This is the lower floor of a spray drone's body; four arms and the landing gear hang on it. Datum: the craft's centre, x sideways, y to the tail.

- Arm clamps: centred 120 mm out on each diagonal. Each has four M4 bolts, 21 mm along and 26 mm across the arm from its centre, in spacers of 7 mm outside and 4.2 mm bore, and two 5 mm pegs 14 mm along either way. The landing gear hangs on two of each clamp's bolts, those nearer the craft's side, and needs no holes of its own.
- M3 screws: shell (±30, ±148), circuit board (±42, ±42), hose tees (0, ±72).
- Lead grommets for 30 mm holes: (0, ±108).
- The shell's wall runs 3.2 mm inside the outline (±60, -172), (±69, -151), (±139, -81), (±132, -40), (±132, 40), (±139, 81), (±54, 166). A rubber edge seal needs 2.3 mm there.

In its own plane, each arm pulls outward with 1.6 kN at worst. Expect spray mist. We need 1,000 a year.

The interfaces are holes and an edge in one plane, and the worst load lies in that plane too, so a flat sheet does the job. I take 2 mm 6061-T6. Across a clamp 64 mm wide, less two bolt holes, 1.6 kN makes 1,600 / (55.6 x 2) = 14 MPa.

The edge follows the shell's outline 5.5 mm inside it: 3.2 mm for the wall and 2.3 mm for the seal. That gives a plate of 266 x 327 mm.

The sixteen bolt holes are 4.2 mm, the same as the spacers' bore, so each spacer stands on its full end face. The peg holes are 5.15 mm, which locates the clamps with little play. The M3 holes are 3.4 mm.

A laser cuts outline and holes in one pass, so the arms' positions don't depend on a second set-up. The plate is anodised against the spray.

CAD program (FreeCAD, mm):

```python
"""Bottom plate."""

import FreeCAD as App
import Part
from FreeCAD import Vector

CLEAR = {3: 3.4, 4: 4.5, 5: 5.5, 6: 6.6}  # clearance holes, ISO 273
BOND_PLAY = 0.15
ARM_ANGLES = (45, 135, 225, 315)
ARM_Z = 514
STUB_FROM = 92
BODY_SIDE = [(60, -172), (69, -151), (139, -81), (132, -40), (132, 40), (139, 81), (54, 166)]
BODY_PLAN = BODY_SIDE + [(-x, y) for x, y in reversed(BODY_SIDE)]
BODY_R = 10
PLATE_T = 2
PLATE_INSET = 5.5
CLAMP_L = 56
CLAMP_R = STUB_FROM + CLAMP_L / 2
CLAMP_BOLTS, CLAMP_PEGS, PEG_D = [(x, y) for x in (-21, 21) for y in (-26, 26)], (-14, 14), 5
SPACER_BORE = 4.2
SHELL_SCREWS = [(x, y) for x in (-30, 30) for y in (-148, 148)]
LEAD_HOLE, LEAD_Y, HOSE_TEE_Y = 30, 108, 72
BOARD_SCREWS = [(x, y) for x in (-42, 42) for y in (-42, 42)]


def spot(place, *point):
    """A point of a placed piece, in the product's frame."""
    return place.multVec(Vector(*point))


def moved_in(corners, inset):
    """The corners of an anticlockwise polygon whose sides are moved in."""
    points, moved = [Vector(x, y, 0) for x, y in corners], []
    for a, b, c in zip(points[-1:] + points, points, points[1:] + points[:1]):
        m, n = (Vector(0, 0, 1).cross(side).normalize() for side in (b - a, c - b))
        moved.append(b + (m + n) * (inset / (1 + m.dot(n))))
    return moved


def outline(corners, radius, inset, height):
    """Solid: a polygon with round corners."""
    points = moved_in(corners, inset)
    solid = Part.Face(Part.makePolygon(points + points[:1])).extrude(Vector(0, 0, height))
    upright = [e for e in solid.Edges if e.BoundBox.ZLength > height / 2]
    return solid.makeFillet(max(radius - inset, 0.5), upright)


ARMS = [App.Placement(Vector(0, 0, ARM_Z), App.Rotation(Vector(0, 0, 1), a)) for a in ARM_ANGLES]
FRAME_BOLTS = [spot(arm, CLAMP_R + x, y, 0) for arm in ARMS for x, y in CLAMP_BOLTS]
FRAME_PEGS = [spot(arm, CLAMP_R + x, 0, 0) for arm in ARMS for x in CLAMP_PEGS]


def holes(d, places):
    """Cutters: round holes through the plate."""
    return [Part.makeCylinder(d / 2, PLATE_T + 2, Vector(p[0], p[1], -1)) for p in places]


plate = outline(BODY_PLAN, BODY_R, PLATE_INSET, PLATE_T)
plate = plate.cut(
    holes(SPACER_BORE, FRAME_BOLTS)
    + holes(PEG_D + BOND_PLAY, FRAME_PEGS)
    + holes(CLEAR[3], SHELL_SCREWS + [(0, -HOSE_TEE_Y), (0, HOSE_TEE_Y)])
    + holes(CLEAR[3], BOARD_SCREWS)
    + holes(LEAD_HOLE, [(0, -LEAD_Y), (0, LEAD_Y)])
)

result = plate
Part.show(result)
```
